Each of the two root axes of a robot thumb turns on a pair of short pivots, put in from outside once the moving piece hangs between two lugs. We need 1,200 a year.

Measured from the lug's outer face:
1. The aluminium lug is 3.5 mm thick and threaded M6 × 0.5.
2. Behind it comes a 0.2 mm gap, and then the moving piece with a flanged plain bush: bore 5.035 mm, 4 mm long, its flange standing 0.1 mm into the gap.
3. The pivot must not clamp the bush or use up its end play.
4. Radial load on the bush is up to 750 N, while the joint turns slowly through at most 100°.
5. On one lug a wall curves round one side of the outer end, 4.7 mm from the axis, so it must be tightened from straight ahead. On another, a concave fillet of 2.1 mm radius rises from the outer face, starting 3.34 mm from the axis.
6. Dry, indoors.

Pivot and screw are one turned piece, because the 3.5 mm lug has no room for a separate pin and lock. The journal is 5 mm, for 0.035 mm of play in the bush, and 4.2 mm long, so it fills the bush.

The 750 N acts about 2.15 mm beyond the shoulder: 750 × 2.15 / 12.3 mm³ = 131 MPa in bending, which is modest for 42CrMo4.

The head stops on the lug's outer face. The shoulder between thread and journal then ends 0.05 mm short of the lug's inner face and can't touch the bush. A relief under the head lets it seat fully and leaves 2.35 mm of thread, nearly five turns.

On the lug with the fillet the head needs a spot face: without one its rim, 4.5 mm from the axis, meets the fillet 2.1 − √(2.1² − 1.16²) = 0.35 mm above the face. A smaller head is no cure, because inside the fillet there is only a ring 0.34 mm wide round the M6 thread to bear on. So we ask that lug's designer for a spot face 9.4 mm across, cut level with the outer face; the 9 mm head seats in it with 0.2 mm to spare all round.

The head is 9 mm across and only 1 mm thick. Two 1.6 mm holes in its face take a pin spanner, which works close beside the wall, where a hex head would leave no room for a socket.

CAD program (build123d, mm):

```python
"""Thumb pivot."""

from collections import namedtuple
from types import SimpleNamespace as Sizes
from build123d import *

Bush = namedtuple("Bush", "outside width flange lip")
BUSHES = {3: Bush(4.5, 3, 7, 0.75), 4: Bush(5.5, 3, 9, 0.75), 5: Bush(7, 4, 10, 1)}
LUG_PLAY = 0.2
THREAD_RELIEF = 1.1
END_PLAY = 0.05  # the shoulder stops this far short of the lug's inner face, so that it can't pinch the bush
CAP_HOLE = (1.6, 0.6)
BASE = Sizes(half=7.5, lug=3.5, gap=16.4, low=-16, rail=-9, opening=3.7, screws=(5.6, -12.2), slot=(2.2, -12.4), post=(-2.8, -7.1), window=(4, -10.2))
PIVOTS = {"finger": Sizes(head=12.5, thread=5, bore=4), "thumb": Sizes(head=9, thread=6, bore=5)}
PIVOT_HEAD = 1
PIVOT_RIM = 1.7


def outline(*corners):
    """A polygon through corners (u, v) or (u, v, radius)."""
    area = sum(a[0] * b[1] - a[1] * b[0] for a, b in zip(corners, corners[1:] + corners[:1]))
    with BuildSketch() as sketch:
        Polygon(*[c[:2] for c in (corners if area > 0 else corners[::-1])], align=None)
        for u, v, r in (c for c in corners if len(c) > 2):
            fillet(sketch.vertices().sort_by_distance((u, v, 0))[0], r)
    return sketch.sketch


def turned(sketch):
    """Revolves a sketch in (radius, z)."""
    revolve(Plane.XZ * sketch, Axis.Z)


PIVOT_SHOULDER = END_PLAY - BASE.lug
k = PIVOTS["thumb"]

r, journal, shoulder = k.thread / 2, k.bore / 2, PIVOT_SHOULDER
tip = shoulder - LUG_PLAY - BUSHES[k.bore].width
with BuildPart() as part:
    turned(outline((0, tip), (journal - 0.3, tip), (journal, tip + 0.3), (journal, shoulder), (r, shoulder), (r, -THREAD_RELIEF), (r - 0.4, -THREAD_RELIEF),
                   (r - 0.4, 0), (k.head / 2, 0), (k.head / 2, PIVOT_HEAD - 0.3), (k.head / 2 - 0.3, PIVOT_HEAD), (0, PIVOT_HEAD)))
    with Locations((0, 0, PIVOT_HEAD)), PolarLocations(k.head / 2 - PIVOT_RIM, 2):
        Hole(CAP_HOLE[0] / 2, PIVOT_HEAD)

result = part.part
```
